This piece ties a robot's pedestal to the shop floor. Take the floor as height zero and the robot's turning axis as centre.

- Below: a concrete floor with four M16 anchors at ±178 mm in both directions.
- Above: a square steel column, 290 mm outside with 8 mm walls and 16 mm corner radii, centred and joined permanently. Up to 35 mm of height is free beneath it.
- Footprint: within 460 × 460 mm.
- Load: in a crash the column tips with about 9 kN m for an instant, in any direction. Across the diagonal that can pull one anchor with about 17 kN.
- Anchor nuts must be reachable from above with a socket.
- Indoors, with oil and dust. We need 300 a year.

The worst case is one anchor pulling at a corner. The anchor is 53 mm from the column's rounded corner, so 17 kN bends the plate with about 0.9 kN m. Across that corner the plate is 183 mm wide. At 30 mm thick its section modulus is 183 × 30² / 6 = 27,450 mm³, which gives 33 MPa. Half the thickness would still hold, but would bend eight times as far and let the robot rock.

S235 welds readily to the column and is cheap as plate. A 410 mm square leaves 27 mm from each anchor's centre to the edge and stays inside the footprint.

The outline is laser-cut. The four 18 mm holes give the M16 anchors 2 mm of play for errors in the floor, and each has a 0.5 mm countersink on top, which leaves a 19 mm mouth. An M16 nut bears on about 22.5 mm, so it sits over flat plate, and a standard 30 mm washer under it rests on a rim of 5.5 mm. A 3 mm countersink would open to 24 mm: the nut itself would find no flat to sit on, and the washer a rim of only 3 mm. Nothing else is machined, since the face that must be true is at the top of the pedestal.

CAD program (FreeCAD, mm):

```python
"""Floor plate."""

import FreeCAD as App
import Part
from FreeCAD import Vector


def grid(dx, dy, about=(0, 0)):
    return [(about[0] + i * dx / 2, about[1] + j * dy / 2) for i, j in ((1, 1), (-1, 1), (-1, -1), (1, -1))]


PLATE, PLATE_T = 410, 30
ANCHORS, ANCHOR_D, ANCHOR_SINK = grid(356, 356), 18, 0.5  # the small sink leaves the nut and its washer a flat seat

plate = Part.makeBox(PLATE, PLATE, PLATE_T, Vector(-PLATE / 2, -PLATE / 2, 0))
for x, y in ANCHORS:
    hole = Part.makeCylinder(ANCHOR_D / 2, PLATE_T, Vector(x, y, 0))
    sink = Part.makeCone(ANCHOR_D / 2, ANCHOR_D / 2 + ANCHOR_SINK, ANCHOR_SINK, Vector(x, y, PLATE_T - ANCHOR_SINK))
    plate = plate.cut(hole).cut(sink)

result = plate
Part.show(result)
```
